- Gives grip to the one-way front roller in each foot of a walking toy robot: when the foot is pushed back, the roller locks and must not skid.
- Roller seat: hard plastic, 14.14 mm across at a flange and 13.85 mm at its free end, 15 mm away. The flange is 15.8 mm across. The tyre goes on from the free end and must stay on without glue.
- The roller's axis runs 9 mm above the floor.
- Load: about 1.4 N of weight when it is spread evenly over the toy's four rollers, up to 5.6 N if the whole toy leans on this one. The drive can push with about 4 N at mid-stroke as it runs, and with about 7 N before its clutch slips, though level walking needs only 0.6 N.
- Smooth floors in dry rooms, 5 to 40 °C; it must leave no marks.
- 200,000 a year.

Grip on smooth floors calls for a soft tread, and TPE can be injection moulded like the rest of the toy, with no curing. Walking needs 0.6 N of push; under 1.4 N of weight that takes a friction of 0.43, which a clean soft tyre should give. Dust will cost grip.

The tread's radius is 8.75 mm. It is crowned by 0.07 mm toward the ends, and its edges drop to 8.05 mm, so a slightly tilted foot doesn't ride on a corner. These are the sizes as moulded: stretched over the seat, the tread grows to a radius of about 9 mm, the axis height. Moulded at 9 mm, it would grow to about 9.2 mm, and the axis would run 0.2 mm too high.

The bore is 13.55 mm at the flange end and tapers with the seat. It is 0.59 mm smaller than the seat all along, a stretch of about 4 %, which holds the tyre without glue. The flange stops it on one side.

It is 13.5 mm long, 1.5 mm less than the seat, so it doesn't hang over the free end. The wall is about 2 mm thick.

The part in build123d (millimetres):

```python
"""Tyre. The roller's axis is x, through the origin; the flange is at x = 5 and the seat's free end at x = -10."""

from math import radians, tan
from build123d import *

RIB_DRAFT, BORE_DRAFT = 0.55, 0.55
FRONT_AXLE = (-49, 9)
TYRE_T, TYRE_GRIP, TYRE_X = 2, 0.45, (-8.5, 5)
TYRE_SWELL = 0.25  # the tread's radius grows by so much when the tyre is stretched over its seat


class Side:
    """One side of a parting plane: u and v lie in the plane, w is the height along the mould's pull."""

    def __init__(self, u, v, w, origin=(0, 0, 0)):
        self.u, self.v, self.w, self.origin = (Vector(a) for a in (u, v, w, origin))

    def __call__(self, u, v, w=0.0):
        return self.origin + self.u * u + self.v * v + self.w * w

    def facing(self, u, v, w):
        """The place of a part that stands there with its z along w."""
        return Location(Plane(self(u, v, w), self.u, self.w))


LEFT, RIGHT = (Side((0, 1, 0), (0, 0, 1), (way, 0, 0)) for way in (1, -1))


def post(side, at, d, w0, w1, draft=RIB_DRAFT):
    """A round of diameter d at w0 drawn out to w1, growing by the draft on its way."""
    start = Plane(side(*at, w0), side.u, side.w * (1 if w1 > w0 else -1))
    if not draft:
        return Solid.make_cylinder(d / 2, abs(w1 - w0), start)
    return Solid.make_cone(d / 2, d / 2 + abs(w1 - w0) * tan(radians(draft)), abs(w1 - w0), start)


def turned(start, way, profile, seam):
    """A profile of (length, radius) revolved about the line that leaves start along way."""
    start, way, seam = Vector(start), Vector(way), Vector(seam)
    rim = [(profile[0][0], 0), *profile, (profile[-1][0], 0)]
    rim = [p for p, before in zip(rim, rim[-1:] + rim) if p != before]
    return Solid.revolve(Face(Wire.make_polygon([start + way * s + seam * r for s, r in rim])), 360, Axis(start, way))


def disc(side, at, profile):
    """A round boss or hole along the pull, from a profile of (height, radius)."""
    return turned(side(*at), side.w, profile, side.u)


radius, (start, end) = FRONT_AXLE[1] - TYRE_SWELL, TYRE_X
with BuildPart() as tyre:
    add(disc(LEFT, (0, 0), [(start, radius - 0.7), (start + 0.6, radius - 0.07), ((start + end) / 2, radius), (end - 0.6, radius - 0.07),
        (end, radius - 0.7)]))
    add(post(LEFT, (0, 0), 2 * (FRONT_AXLE[1] - TYRE_T) - TYRE_GRIP, end, start - 1, -BORE_DRAFT), mode=Mode.SUBTRACT)

result = tyre.part
```
